When a tractor's cab door shuts, something on the cab must stop it, carry its foam strip and give the latch a hold.

Datum: the front face of the steel door post, at its outer edge; x forward, y inward. The post is 1,044 tall between its foot and the roof tube. With the door shut, the door's own tube presents a flat face at y 28, from x 7 to 37. The foam strip is 10 wide, and works best squeezed from 8.5 to 6 against that face. The latch bolt is 20 high; its tip reaches back to x 8, and its holding face lies at y 44.3. Someone tugging the locked door pulls on the bolt with 1 kN. Rain gets in here. 120 a year, one per door.

The door's tube is at y 28 and the strip wants 6 mm, so the stop's outer face goes to y 34. The bolt holds at y 44.3. A 10 mm bar fills the space between and leaves 0.3 mm for the bolt to slide behind it.

Flat bar of 20 x 10 mm S235 therefore does all three jobs, sawn to 1,044 mm and welded to the post's front face. It is painted with the cab, since bare S235 would rust in the rain. The 20 mm width gives the bolt 12 mm of hold, and carries the foam strip on its front half, fully over the door's tube.

A 1 kN tug acts about 14 mm from the post. Counting only the bar's 20 mm behind the bolt, that is 14 N m on 20 x 10² / 6 mm³, or 42 MPa.

CAD program (build123d, mm):

```python
"""Door stop. x is the brief's; y = 0 is the middle of the bar's thickness, at the brief's y 39; z runs up from the post's foot."""

from math import radians, sin, tan
from build123d import *

WAIST_Z = 920
TUBE = 50
HOOP_Z = 2005
PAD_T = 8
FOOT_T = 8
CAB_Z = WAIST_Z + PAD_T + FOOT_T
DOOR_STOP = (20, 10)


def outline(points):
    """A face through the corners (u, v); a third number rounds that corner."""
    spots, runs = [Vector(p[0], p[1]) for p in points], []
    for k, (here, point) in enumerate(zip(spots, points)):
        if len(point) < 3 or not point[2]:
            runs.append([here])
            continue
        back, ahead = (spots[k - 1] - here).normalized(), (spots[(k + 1) % len(spots)] - here).normalized()
        half, r = radians(back.get_angle(ahead)) / 2, point[2]
        runs.append([here + back * (r / tan(half)), here + (back + ahead).normalized() * (r / sin(half) - r), here + ahead * (r / tan(half))])
    edges = []
    for run, following in zip(runs, runs[1:] + runs[:1]):
        if len(run) == 3:
            edges.append(Edge.make_three_point_arc(*run))
        if (run[-1] - following[0]).length > 1e-6:
            edges.append(Edge.make_line(run[-1], following[0]))
    return Face(Wire(edges))


def panel(u0, u1, v0, v1, r=0):
    return outline([(u0, v0, r), (u1, v0, r), (u1, v1, r), (u0, v1, r)])


def prism(face, plane, start, end, mode=Mode.ADD):
    return extrude(plane.offset(start) * face, end - start, dir=plane.z_dir, mode=mode)


def block(x0, x1, y0, y1, z0, z1, r=0, mode=Mode.ADD):
    return prism(panel(x0, x1, y0, y1, r), Plane.XY, z0, z1, mode)


with BuildPart() as p:
    block(0, DOOR_STOP[0], -DOOR_STOP[1] / 2, DOOR_STOP[1] / 2, 0, HOOP_Z - TUBE / 2 - CAB_Z)

result = p.part
```
